The right wing of a toy insect is a hard plate, 27.8 mm wide and 7 mm thick, that swings 31 degrees about 80 times a minute. It needs a big, soft, jagged outline that is safe near a child's face. Measure up the plate from the wing's pivot, and back from the plate's front face.

In front, two pins 14 mm apart, 14 mm up, trap a layer 7 mm thick against the plate. Behind, two pegs 14 mm apart, 84 mm up, hold another such layer from 14 to 21 mm back. All holes are 7 mm, with a 9 mm recess 2 mm deep at each face. The soft part should rise over the plate's top, to between 110 and 140 mm.

A fixed beam runs 14.2 mm inboard of the plate's middle line, and a moving rod 14.1 mm outboard. The child pulls the piece on by hand. 100,000 a year.

Soft and jagged suggests a band of TPE that loops from the front pins over the plate's top to the rear pegs. I injection mould it in its looped shape. A flat band held bent would pull on its pins and slowly creep out of shape.

The band is 1.2 mm thick and 26.8 mm wide, so it clears both beam and rod. It stands about 14 mm in front of the plate and reaches 125 mm up. Teeth 6.3 mm deep are cut into the inboard edge, a grid step apart up to the crown. Low ribs cross the band on both faces. The ribs run from edge to edge along the mould's pull, and the teeth point along it.

Each end is a tab 7 mm thick with four grid holes, so it takes the pins like any hard piece. The tabs' holes and hollows lie across the mould's pull, so side cores form them. The core inside the loop has to draw back from the rear tab before the strip comes off. The tabs are 27.2 mm wide, narrower than the plate, so if the wing shifts sideways the hard plate touches the beam first and the soft part doesn't drag.

The model, in build123d:

```python
"""Right strip.

x runs outboard from the plate's middle line, y back and z up the plate, both from the wing's pivot. The plate's front face lies at y = -14.
"""

import functools
import math
from build123d import *

PITCH = 14
THICK = PITCH / 2
HOLE_D = 7
MOUTH_D = 9  # the recess at each end of a hole takes the peg's bead
CATCH = 5  # from a face to the edge that the bead catches
RING_D = 11.4
RIM = 1.2
RIB = 1.1
WEB = 1.2
POCKET_R = 0.55
EDGE_R = 0.4
DRAFT = 1
SIDES = (1, -1)
WING_ROWS = 8
STRIP_LOOPS = {
    1: [(-17.5, 36, 40), (-28, 79, 200), (-27.5, 117, 17), (-14.5, 126.5, 10), (-1, 118, 27), (3.5, 107.5, 11)],
    -1: [(-17.5, 25, 22), (-35, 73, 190), (-36, 110, 16), (-29, 122.5, 9), (-11, 115.5, 28), (-3.5, 108.5, 9)],
}
STAND_OFF = {1: THICK, -1: 0}  # the right rear tab stands off its plate on double pins; the left one is pinned flat
STRIP_HALF, STRIP_T = 13.4, 1.2
TAB_HALF = 13.6  # narrower than the wing plate, so that only the hard plate can touch the fixed beam
TAB_ROOT, TAB_TOE, TAB_LAP = 13.9, 13.9, 0.4  # from the front tab's middle to its ends; the band laps into it
REAR_ROOT, REAR_TOE = 13, {1: 16, -1: TAB_TOE}  # the same for the rear tabs
STRIP_TEETH, FRONT_TEETH = 9, 7  # a pitch each up to the crown; the two behind it share the rest
TOOTH_START = {1: 1.5, -1: 0.3}  # from the front tab
TOOTH_DEEP, TOOTH_BLUNT = 6.3, 0.13  # blunt: the share of a tooth over which each flank rounds into the tip
RIBS_A_TOOTH, STRIP_RIB_R, STRIP_RIB_H = 6, 0.6, 0.3
PLATE_Y = -PITCH / 2 - THICK / 2  # the wing plate's middle plane, before the hinge
TOP_ROW = (WING_ROWS - 2) * PITCH
FRONT_TAB = (PLATE_Y - THICK, PITCH / 2)  # the tabs' middles
REAR_TAB = {side: (PLATE_Y + THICK + STAND_OFF[side], TOP_ROW + PITCH / 2) for side in SIDES}


def grid(columns, rows):
    return [((i - (columns - 1) / 2) * PITCH, (k - (rows - 1) / 2) * PITCH) for i in range(columns) for k in range(rows)]


def between(a, b):
    """The middle between two points of a sketch, turned along them."""
    return Location(((a[0] + b[0]) / 2, (a[1] + b[1]) / 2, 0), math.degrees(math.atan2(b[1] - a[1], b[0] - a[0])))


@functools.cache
def kit_hole():
    """The kit's hole along z: a land in the middle, and a recess with a sloping floor at each mouth."""
    land = CATCH - THICK / 2
    upper = [(HOLE_D / 2, land), (MOUTH_D / 2 - 0.05, land + 0.3), (MOUTH_D / 2, THICK / 2 + 0.1), (0, THICK / 2 + 0.1)]
    with BuildPart() as hole:
        with BuildSketch(Plane.XZ):
            Polygon(*[(r, -z) for r, z in reversed(upper)], *upper, align=None)
        revolve(axis=Axis.Z)
    return hole.part


def pockets(outline, rings, ribs=(), rim=RIM, cut_rings=()):
    """What rim, rings and ribs leave of a face, with round corners."""
    with BuildSketch() as cores:
        add(outline)
        offset(amount=-rim - POCKET_R)
        with Locations(*rings, *cut_rings):
            Circle(RING_D / 2 + POCKET_R, mode=Mode.SUBTRACT)
        for a, b in ribs:
            with Locations(between(a, b)):
                Rectangle(math.dist(a, b), RIB + 2 * POCKET_R, mode=Mode.SUBTRACT)
    faces = cores.faces()
    for place in cut_rings:
        with BuildSketch() as remnant:
            add(outline)
            offset(amount=-rim - POCKET_R)
            with Locations(place):
                Circle(MOUTH_D / 2 - POCKET_R, mode=Mode.INTERSECT)
        faces += remnant.faces()
    return [Face(f.outer_wire().offset_2d(POCKET_R), [w.offset_2d(-POCKET_R) for w in f.inner_wires()]) for f in faces if f.area > 0.2]


def perforated(outline, holes, ribs=(), cut_rings=()):
    """A flat piece of the kit about z = 0: rim, rings and ribs on a middle web, drafted both ways."""
    hollows = pockets(outline, holes, ribs, cut_rings=cut_rings)
    with BuildPart() as piece:
        extrude(outline, amount=THICK / 2, dir=(0, 0, 1), taper=DRAFT)
        fillet(piece.faces().sort_by(Axis.Z)[-1].edges(), EDGE_R)
        extrude([Pos(0, 0, THICK / 2) * f for f in hollows], amount=(THICK - WEB) / 2, dir=(0, 0, -1), taper=DRAFT, mode=Mode.SUBTRACT)
        mirror(about=Plane.XY)
        with Locations(*holes):
            add(kit_hole(), mode=Mode.SUBTRACT)
    return piece.part


@functools.cache
def strip_path(side):
    """The band's middle line, from the front tab over the wing plate to the rear tab."""
    front, rear = ((y, z + root - TAB_LAP) for (y, z), root in ((FRONT_TAB, TAB_ROOT), (REAR_TAB[side], REAR_ROOT)))
    with BuildLine(Plane.YZ) as path:
        FilletPolyline(front, *[(y, z) for y, z, _ in STRIP_LOOPS[side]], rear, radius=[r for _, _, r in STRIP_LOOPS[side]])
    return path.wire()


def strip_station(side, teeth):
    """The plane across the strip, so many teeth from the front tab."""
    path, crown = strip_path(side), TOOTH_START[side] + FRONT_TEETH * PITCH
    if teeth <= FRONT_TEETH:
        along = teeth * PITCH + TOOTH_START[side] * min(2 * teeth, 1)
    else:
        along = crown + (path.length - crown) * (teeth - FRONT_TEETH) / (STRIP_TEETH - FRONT_TEETH)
    share = along / path.length
    return Plane(path @ share, x_dir=(1, 0, 0), z_dir=path % share)


@functools.cache
def strip_tab(root, toe):
    """A 2 x 2 end plate that reaches so far from its middle toward the band (+y) and toward its round free end."""
    holes = grid(2, 2)
    with BuildSketch() as outline:
        with Locations((0, (root - toe) / 2)):
            Rectangle(2 * TAB_HALF, root + toe)
        fillet(outline.vertices().group_by(Axis.Y)[0], TAB_HALF - PITCH / 2)
        fillet(outline.vertices().group_by(Axis.Y)[-1], 0.7)
    return perforated(outline.sketch, holes, [(holes[0], holes[2])])


def tooth_trim(side, tip):
    """What is trimmed off the band's inner edge round one tooth, from valley to valley along the loop."""
    steps, flank = 2 * RIBS_A_TOOTH, math.hypot(0.5, TOOTH_BLUNT) - TOOTH_BLUNT
    with BuildPart() as trim:
        for teeth in (tip - 0.5 + k / steps for k in range(steps + 1)):
            if 0 <= teeth <= STRIP_TEETH:
                edge = STRIP_HALF - TOOTH_DEEP * (math.hypot(teeth - tip, TOOTH_BLUNT) - TOOTH_BLUNT) / flank
                with BuildSketch(strip_station(side, teeth)):
                    with Locations((-side * (edge + PITCH / 2), 0)):
                        Rectangle(PITCH, 3 * STRIP_T)
        loft()
    return trim.part


side = 1

path, face = strip_path(side), STRIP_T / 2 + STRIP_RIB_H - STRIP_RIB_R
ribs = [strip_station(side, k / RIBS_A_TOOTH) for k in range(1, STRIP_TEETH * RIBS_A_TOOTH)]
with BuildSketch(Plane.YZ.offset(side * STRIP_HALF)) as section:
    with BuildLine():
        add(Plane.YZ.to_local_coords(path))
    trace(line_width=STRIP_T)
    with Locations(*[Plane.YZ.to_local_coords(rib.origin + rib.y_dir * way * face) for rib in ribs for way in (1, -1)]):
        Circle(STRIP_RIB_R)
with BuildPart() as strip:
    extrude(section.sketch, amount=2 * STRIP_HALF + 1, dir=(-side, 0, 0))
    add([tooth_trim(side, tip) for tip in range(STRIP_TEETH + 1)], mode=Mode.SUBTRACT, clean=False)
    for (y, z), ends in ((FRONT_TAB, (TAB_ROOT, TAB_TOE)), (REAR_TAB[side], (REAR_ROOT, REAR_TOE[side]))):
        with Locations(Pos(0, y, z) * Rot(90, 0, 0)):
            add(strip_tab(*ends), clean=False)

result = strip.part
```
